The head of a small stage robot is a plain black plastic block, and two eyes give it a face that the audience can read. They sit side by side on its flat front, which is 20 mm wide with edges rounded by 1.2 mm, with their centres 4.8 mm from the middle. They carry no load but must stay on when the robot falls; 600 are needed a year.

White on black gives the strongest contrast, so the eye is a disc of white ABS sheet, 8.5 mm across and 1 mm thick. The centres are 9.6 mm apart, which leaves 1.1 mm between the discs. Their outer edges just reach the rounding of the block.

The pupil is a 3 mm hole through which the black head shows. It needs no paint or second piece, and can't wear off. It lies 1.4 mm off centre, so the direction of the gaze is set by turning the disc when it is glued on; 1.35 mm of white remains at the narrowest point.

Both outlines are punched from flat sheet, which the 1.35 mm of white bears, being wider than the sheet is thick. A laser would melt and brown the white edges, and draws poisonous fumes from ABS. The disc is light and lies flat over nearly its whole back, which suits a glued joint. One shape serves left and right.

The model, in FreeCAD:

```python
"""Eye."""

import FreeCAD as App
import Part
from FreeCAD import Vector

EYE_D = 8.5
EYE_T = 1
PUPIL_D = 3
PUPIL_OFF = 1.4


def make_eye():
    eye = Part.makeCylinder(EYE_D / 2, EYE_T)
    pupil = Part.makeCylinder(PUPIL_D / 2, EYE_T, Vector(PUPIL_OFF, 0, 0))
    return eye.cut(pupil)


result = make_eye()
Part.show(result)
```
